A robotic mower steers with one small driven wheel under its tail. Design its tyre, which must be replaceable without changing the motor.

The hub motor's drum is 76 mm across, between two flanges of 80 mm whose inner faces stand 27.5 mm either side of the middle; each flange is 2.5 mm thick. Twelve keys run along the drum, 4 mm wide and up to a radius of 39.8 mm.

The axle is 47 mm above the ground. The fork's legs are 70 mm apart inside, and its crown is 63 mm above the axle.

The wheel carries about 56 N uphill, drives with up to 5 N m, and swivels 90 degrees each way on the spot, so it scrubs sideways on turf and paving. Damp grass, grit, frost. One per mower, 30,000 a year.

It has to stretch over a flange, grip in two directions and resist scrubbing. Natural rubber does all three, pressed in a mould whose four segments draw back from the tread.

The bore is 74 mm, so the tyre sits on the 76 mm drum with about 3 % of stretch; passing the flange takes 8 %. Between the flanges it can't walk sideways, and its edges lap over them to a width of 62 mm, 4 mm clear of each fork leg.

The twelve keys carry the drive: 5 N m / 0.039 m / 12 = 11 N each, on about 100 mm². Over a key the plain band is only 3 mm thick, so I put one tread block above each, which makes up to 7 mm there.

The blocks run along the middle and reach the full 47 mm radius with two pads each. Studs on both shoulders, half a pitch on, bite when the wheel swivels.

The model, in CadQuery:

```python
"""Rear tyre. Blocks with two pads along the middle, and studs on both shoulders."""

import math
import cadquery as cq

DRAFT = math.tan(math.radians(1))
SIDE = "YZ"
REAR_R = 47
REAR_W = 62
REAR_LUGS = 12


def drafted(points, h0, h1, draft=DRAFT):
    """The outline at h0, narrowing toward h1."""
    taper = math.degrees(math.atan(draft))
    return cq.Workplane(SIDE).workplane(offset=h0).polyline(points).close().extrude(h1 - h0, taper=taper)


REAR_HUB_D, REAR_TYRE_BORE, REAR_FLANGE = 76, 74, (80, REAR_W / 2 - 3.5)  # the tyre is stretched over a flange, and sits tight between the two


def rear_keys(half):
    """Ribs on the hub that drive the tyre, one under each of its blocks."""
    r0, r1 = REAR_HUB_D / 2 - 2, REAR_FLANGE[0] / 2 - 0.2
    return (
        cq.Workplane("XY")
        .polarArray((r0 + r1) / 2, 0, 360, REAR_LUGS)
        .rect(r1 - r0, 4)
        .extrude(half, both=True)
    )


half, base, slope, lip = REAR_W / 2, REAR_R - 4, 25 * DRAFT, (REAR_FLANGE[0] - REAR_HUB_D + REAR_TYRE_BORE) / 2
bar = drafted([(-7, -9), (0, -18), (7, -9), (7, 9), (0, 18), (-7, 9)], base - 1.5, REAR_R - 1, draft=slope)
pads = drafted([(-4, 5), (4, 5), (3.5, 10), (0, 14.5), (-3.5, 10)], REAR_R - 1.5, REAR_R, draft=slope).mirror("XY", union=True)
studs = drafted([(-6, 17), (6, 17), (5, 24), (0, 30), (-5, 24)], base - 1.5, REAR_R - 0.5, draft=slope).mirror("XY", union=True)
lug = bar.union(pads)

side = [(REAR_TYRE_BORE / 2, REAR_FLANGE[1]), (lip, REAR_FLANGE[1]), (lip, half), (base - 0.4, half)]
tyre = (
    cq.Workplane("XZ")
    .polyline([(r, -z) for r, z in side] + [(base, 0)] + side[::-1])
    .close()
    .revolve(360, (0, 0, 0), (0, 1, 0))
    .edges("%CIRCLE")
    .edges(cq.selectors.RadiusNthSelector(-2))
    .fillet(1)
    .cut(rear_keys(half + 1))
)
for k in range(REAR_LUGS):
    tyre = tyre.union(lug.rotate((0, 0, 0), (0, 0, 1), k * 360 / REAR_LUGS))
    tyre = tyre.union(studs.rotate((0, 0, 0), (0, 0, 1), (k + 0.5) * 360 / REAR_LUGS))

result = tyre
```
